We need 200 left-hand walls a year for the desk of a dispensing machine, each standing between a base plate and a folded desk top 573.7 mm above it, whose front sheet is 1.5 mm thick and turns into the top with an inside radius of 2 mm. Measured from the desk's front face, its outer left face and the base plate's top, the wall holds an emergency stop 120 mm back and 540 up and a main switch 700 back and 540 up, both for 22 mm holes, the switch with a lug above its centre against turning. It reaches to the rear face at 1,180 mm and closes that face inward to a leg 140 mm from the outside, where an M20 cable gland sits 70 mm in and 155 up; hands push on it with up to 100 N.

Wall and rear strip meet at a corner, so one sheet with one bend makes both and leaves no seam there. It is DC01, 1.52 mm thick, cut by laser and bent to an inside radius of 2 mm. The edges are welded to the base plate and the desk top, which hold the thin sheet flat against a push on the stop button.

The wall starts 1.52 mm behind the desk's front face, because the front sheet passes ahead of it. Its upper front corner is rounded to 2 mm, so that it fits into the desk top's bend; a sharp corner would keep it from seating.

Both control holes are 22.6 mm, which leaves room for the powder coat. The switch's hole has a notch 3.4 mm wide for the lug. The gland's hole in the rear flange is 20.6 mm. All are cut with the outline, so they need no drilling.

The part in CadQuery (millimetres):

```python
"""Left side panel."""

import cadquery as cq

SKIN = 1.52
PLATE = 4.76
BEND_R = 2
WIDTH, DEPTH, FLOOR_GAP, DESK_Z = 1300, 1180, 90, 670
HALF = WIDTH / 2
BASE_Z, FRAME_Z = FLOOR_GAP + PLATE, DESK_Z - SKIN
FLANGE_X = 510  # where the side panels' rear flanges end
BUTTON_HOLE, NOTCH_W, NOTCH_TOP = 22.6, 3.4, 13  # IEC 60947-5-1 D22
CONTROLS_Z = 635
STOP_AT = (120, CONTROLS_Z)  # the emergency stop: back from the desk's front face, and up from the floor
INLET_X, INLET_Z, GLAND_HOLE = 580, 250, 20.6
SWITCH_AT = (700, CONTROLS_Z)  # on the left wall


def shifted(points, dx, dy):
    return [(x + dx, y + dy) for x, y in points]


height = FRAME_Z - BASE_Z
flange = HALF - FLANGE_X

# The wall lies on x = 0, with the flange bent inward at the rear
panel = (
    cq.Workplane("XY")
    .polyline([
        (0, SKIN),
        (SKIN, SKIN),
        (SKIN, DEPTH - SKIN),
        (flange, DEPTH - SKIN),
        (flange, DEPTH),
        (0, DEPTH),
    ])
    .close()
    .extrude(height)
    .edges(cq.selectors.NearestToPointSelector((SKIN, DEPTH - SKIN, height / 2)))
    .fillet(BEND_R)
    .edges(cq.selectors.NearestToPointSelector((0, DEPTH, height / 2)))
    .fillet(BEND_R + SKIN)
    .edges("|X and <Y and >Z")
    .fillet(BEND_R)
)

buttons = (
    cq.Workplane("YZ")
    .pushPoints(shifted([STOP_AT, SWITCH_AT], 0, -BASE_Z))
    .circle(BUTTON_HOLE / 2)
    .extrude(SKIN)
)
notch = (
    cq.Workplane("YZ")
    .pushPoints(shifted([SWITCH_AT], 0, NOTCH_TOP / 2 - BASE_Z))
    .rect(NOTCH_W, NOTCH_TOP)
    .extrude(SKIN)
)
gland = (
    cq.Workplane("XZ", origin=(0, DEPTH, 0))
    .center(HALF - INLET_X, INLET_Z - BASE_Z)
    .circle(GLAND_HOLE / 2)
    .extrude(SKIN)
)

result = panel.cut(buttons).cut(notch).cut(gland)
```
